An optical encoder inside a servo motor needs a cover against dust and stray light, at up to 100 °C, 600 a year. Zero is the outer face of its 48 mm round circuit board, which lies on a 48 mm wall, open on one side, whose base begins 13 mm below; M2.5 pan screws with heads 5 × 2.1 mm go in at radius 21, ±135°, two more such heads already stand on the board, a 14 × 5 mm socket, centred at (−2, 12), must stay open for its plug, and a centring tool enters through an 8 mm hole in the middle. Leads pass outside radius 26.5 mm, and on the base, at ±90°, stand two screw heads 2.5 mm high, which reach in to radius 25.95 mm.

One side of the encoder's wall is open, so the cap needs a skirt as well as a lid. It reaches 12 mm down, 1 mm short of the base. Moulding gives that thin shape in one piece, and PBT with 30% glass stands the heat.

Walls are 1.2 mm throughout. The room above the board is 2.4 mm, which clears the 2.1 mm heads. At its own two screws the lid dips into wells that rest on the board, so tightening doesn't bend it, and the heads end below the top.

The lid's 8 mm hole for the centring tool lies straight over the board's, so if it stayed open, dust and light would get in there. Once the tool is out, an opaque stick-on disc of 12 mm, good for 100 °C, covers it. The disc has 2 mm of flat lid to hold on all round, and ends 3 mm short of the plug's window. If the tool is needed again, the disc is peeled off and a new one put on.

Everything draws in one direction: 1° of draft on the skirt, wells open to the rim, windows straight through. The sides of wells and windows have no draft, but are 2.4 mm high at most. The mould is two plates without slides, which a run of 600 a year can bear. The widest radius, at the rim, is 25.7 mm, inside the leads and 0.2 mm clear of the screw heads on the base.

The model, in CadQuery:

```python
"""Encoder cap."""

from math import cos, radians, sin, tan
import cadquery as cq

M25_CLEAR = 2.9
ENCODER_D = 48
BOARD_BORE = 8
BOARD_SCREW_R = 21
BOARD_SCREW_ANGLE = 135
HEADER_AT = (-2, 12)
HEADER = (14, 5, 5)
CAP_WALL, CAP_ROOM, CAP_SKIRT = 1.2, 2.4, 12
CAP_PLAY, CAP_WELL_W, CAP_DRAFT, CAP_BLEND = 0.3, 5.8, 1, 0.3


def polar(r, angle):
    return r * cos(radians(angle)), r * sin(radians(angle))


BOARD_SCREWS = [polar(BOARD_SCREW_R, side * BOARD_SCREW_ANGLE) for side in (1, -1)]


def cap_form(r, z_from, z_to):
    """A cone with the mould's draft, whose radius at the board's face is r."""
    slope = tan(radians(CAP_DRAFT))
    cone = cq.Solid.makeCone(
        r - slope * z_from, r - slope * z_to, z_to - z_from, cq.Vector(0, 0, z_from)
    )
    return cq.Workplane(obj=cone)


def cap_wells(width, z=0):
    return (
        cq.Workplane(origin=(0, 0, z))
        .polarArray(BOARD_SCREW_R + width, -BOARD_SCREW_ANGLE, 2 * BOARD_SCREW_ANGLE, 2)
        .slot2D(3 * width, width)
    )


def cap_outside():
    wells = cap_wells(CAP_WELL_W, CAP_WALL).extrude(CAP_ROOM).edges("<Z").fillet(CAP_BLEND)
    return (
        cap_form(ENCODER_D / 2 + CAP_PLAY + CAP_WALL, -CAP_SKIRT, CAP_ROOM + CAP_WALL)
        .edges(">Z")
        .fillet(1.5 * CAP_WALL)
        .cut(wells)
    )


def cap_inside():
    """The room under the cap, with the windows for the centring tool, the screws and the plug."""
    form = (
        cap_form(ENCODER_D / 2 + CAP_PLAY, -CAP_SKIRT, CAP_ROOM)
        .edges(">Z")
        .fillet(CAP_WALL / 2)
    )
    bosses = (
        cap_wells(CAP_WELL_W + 2 * CAP_WALL)
        .extrude(CAP_ROOM + CAP_WALL)
        .edges("<Z")
        .fillet(CAP_BLEND + CAP_WALL)
    )
    skins = [cq.Compound.makeCompound(body.shells().vals()) for body in (form, bosses)]

    def where_they_meet(edge):
        middle = cq.Vertex.makeVertex(*edge.positionAt(0.5).toTuple())
        return all(skin.distance(middle) < 1e-3 for skin in skins)

    room = form.cut(bosses).edges().filter(where_they_meet).fillet(CAP_BLEND)

    # an opaque 12 mm stick-on disc covers it after centring
    bore = cq.Workplane().circle(BOARD_BORE / 2).extrude(CAP_ROOM + CAP_WALL)
    plug = (
        cq.Workplane()
        .moveTo(*HEADER_AT)
        .rect(HEADER[0] + 1, HEADER[1] + 1)
        .extrude(CAP_ROOM + CAP_WALL)
        .edges("|Z")
        .fillet(CAP_WALL / 2)
    )
    screws = cq.Workplane().pushPoints(BOARD_SCREWS).circle(M25_CLEAR / 2).extrude(CAP_WALL)
    return room.union(bore).union(plug).union(screws)


result = cap_outside().cut(cap_inside())
```
